Cables enter a robot's base through a connector panel at its rear. The space between panel and base needs a roof and two sides. Datum: the middle of the four fixing threads, on the base's flat rear apron.

- Threads: M8, 135 mm apart lengthwise and 572 apart across.
- Base: its end face is 103 ahead and 268 high, 510 wide at the top and 524 at the apron.
- Panel: outer face 97 behind, 492 wide. Its top flange lies 265 above the apron and has M6 nuts 70 behind, 66 either side of centre.
- A beam is screwed down through the hood into those nuts and presses with 280 N in all.
- The apron is 650 wide.
- Indoors, weld spatter; lifts off for access to the cables. 600 a year.

To continue the top of the base, the hood is a hat section 510 mm wide and 268 high, bent from one piece of DC01. Its ends stay open, because base and panel close them, but for a slot of 6 mm on each side of the panel and a gap of 3 mm along the base, where stray spatter can enter. Both must be closed with glass-fibre seal, which spatter doesn't burn: 8 mm thick, glued inside the hood's sides where they pass the panel's edges, and 4 mm thick, glued to the base's end face where the hood's edge meets it.

It is 200 mm long. That leaves 3 mm to the base and carries the edge 3 mm past the panel.

Each foot turns outward for 48 mm beyond its bend, so all four M8 screws can be reached from above without opening anything.

The sheet is 3.04 mm thick. If the top had to carry the beam alone, 140 N at each screw, 189 mm in from the side, would bend it at 86 MPa. The panel's flange lies directly underneath and shares that load.

Laser cutting, four bends and powder coat suit 600 pieces without a press tool.

CAD program (CadQuery, mm):

```python
"""Connector hood."""

import cadquery as cq

CLEAR = {3: 3.4, 4: 4.5, 5: 5.5, 6: 6.6, 8: 9, 10: 11, 12: 13.5, 16: 17.5}


def grid(x, y, at=(0, 0)):
    return [(at[0] + i * x / 2, at[1] + j * y / 2) for i, j in ((-1, -1), (1, -1), (1, 1), (-1, 1))]


APRON = 20
TUNNEL_Y = 255
TUNNEL_TOP = 288
HOOD_X = (388, 588)
HOOD_SCREWS = grid(135, 572, (sum(HOOD_X) / 2, 0))
PANEL_SCREWS = [(558, -150), (558, 150)]
BEAM_SCREWS = [(x, y) for x in (355, PANEL_SCREWS[0][0]) for y in (-66, 66)]  # of the beam; the last two pass through the hood


def bend_radius(thick):
    return round(thick * (2 if thick > 6 else 1.25), 1)


SHEET = 3.04


def setback(thick):
    return thick + bend_radius(thick)


def hat(long, wide, high, foot):
    """A hat section along x, by its outer width and height; z = 0 is the underside of its top."""
    radius = bend_radius(SHEET)
    outer = wide / 2
    inner = outer - SHEET
    y = outer - setback(SHEET)
    foot_y = outer + radius
    bottom = SHEET - high
    foot_bend = bottom + setback(SHEET)
    half = (
        cq.Workplane("YZ")
        .moveTo(0, SHEET)
        .lineTo(y, SHEET)
        .tangentArcPoint((outer, -radius), relative=False)
        .lineTo(outer, foot_bend)
        .tangentArcPoint((foot_y, bottom + SHEET), relative=False)
        .lineTo(foot_y + foot, bottom + SHEET)
        .lineTo(foot_y + foot, bottom)
        .lineTo(foot_y, bottom)
        .tangentArcPoint((inner, foot_bend), relative=False)
        .lineTo(inner, -radius)
        .tangentArcPoint((y, 0), relative=False)
        .lineTo(0, 0)
        .close()
        .extrude(long / 2, both=True)
        .edges("|Z").edges(">Y").fillet(6)
    )
    return half.mirror("XZ", union=True)


HOOD_MIDDLE = sum(HOOD_X) / 2

result = (
    hat(HOOD_X[1] - HOOD_X[0], 2 * TUNNEL_Y, TUNNEL_TOP - APRON, 48)
    .copyWorkplane(cq.Workplane("XY", origin=(0, 0, SHEET)))
    .pushPoints([(x - HOOD_MIDDLE, y) for x, y in HOOD_SCREWS])
    .hole(CLEAR[8])
    .copyWorkplane(cq.Workplane("XY", origin=(0, 0, SHEET)))
    .pushPoints([(x - HOOD_MIDDLE, y) for x, y in BEAM_SCREWS[2:]])
    .hole(CLEAR[6])
)
```
